- A small brake on a mop pad's shaft. When the drive reverses, it must hold the shaft back so that a cam can lift the pad.
- The cam needs 20 mN m; the motor can spare about 90.
- Shaft: ground stainless steel, 8 mm, turning at up to 170 rpm and sliding 10 mm along its axis.
- Datum: top face of the shaft seal. A bearing stands 2.2 mm above it.
- Housing: 13.75 mm bore, with one keyway 2.7 mm wide that reaches 8.75 mm from the axis.
- A bought wire snap ring, 1 mm thick and 10.8 mm inside when free, supplies the force.
- Splashes of water may pass the seal; grease from the gearbox above.
- 120,000 a year, two in each product.

The brake rubs whenever the pad turns, so wear decides the material: acetal on ground steel, which also runs without grease. I aim at 35 mN m, well above the 20 needed and within what the motor can spare.

At a radius of 4 mm and friction of 0.2, 35 mN m takes 44 N of squeeze. A plastic ring would relax if it had to supply this itself. So the collar is split by a 1.2 mm slot, and the wire ring round its 11.4 mm outside does the squeezing. Opening the wire from a mean radius of 5.9 mm to 6.2 mm takes a bending moment of about 83 N mm. That is a pull of 13 N along the wire, and about 65 N of squeeze all round. At a friction of 0.2 the brake therefore drags with about 52 mN m: half as much again as I aimed at, but still within the 90 that the motor can spare. As the bore wears, the slot closes and the force falls slowly: 0.1 mm of wear on the diameter takes up a sixth of the wire's 0.6 mm of stretch.

A key 2.4 mm wide, opposite the slot, stops the collar from turning. It ends 0.65 mm short of the keyway, which leaves room for the gate's scar. The height of 1.9 mm fits between seal and bearing with 0.3 mm to spare. A chamfer at the top of the bore leads the shaft in.

Drag varies with friction, and a wet or greasy shaft needs testing.

The model, in FreeCAD:

```python
"""Drag ring. A split collar, keyed in the case, that a wire ring squeezes on the shaft. It drags with about 52 mN m; lifting a wet pad against its spring takes 20.
The origin is on the shaft's axis at the collar's underside, 0.1 mm above the top face of the seal; z points up to the bearing."""

import math

import FreeCAD as App
import Part
from FreeCAD import Vector

PAD_SHAFT_D = 8
DRAG_D = 11.4
DRAG_H = 1.9
DRAG_KEY_END = 8.1


def lead_in(d, mouth, depth):
    """Feature: a chamfer of 30 degrees in the mouth of a bore; depth points into the bore."""
    h = abs(depth)
    return Part.makeCone(d / 2, d / 2 + h * math.tan(math.radians(30)), h,
                         Vector(0, 0, mouth + depth), Vector(0, 0, -depth))


def drag_key():
    """The drag ring's key."""
    x0 = DRAG_D / 2 - 1
    return Part.makeBox(DRAG_KEY_END - x0, 2.4, DRAG_H, Vector(x0, -1.2, 0))


collar = Part.makeCylinder(DRAG_D / 2, DRAG_H).fuse(drag_key()).removeSplitter()

bore = Part.makeCylinder((PAD_SHAFT_D - 0.04) / 2, DRAG_H)
chamfer = lead_in(PAD_SHAFT_D - 0.04, DRAG_H, -0.4)
split = Part.makeBox(DRAG_D, 1.2, DRAG_H, Vector(-DRAG_D, -0.6, 0))

# Turn the seams of the round faces into the split
for tool in (bore, chamfer):
    tool.rotate(Vector(0, 0, 0), Vector(0, 0, 1), 180)

result = collar.cut(bore).cut(chamfer).cut(split).removeSplitter()
Part.show(result)
```
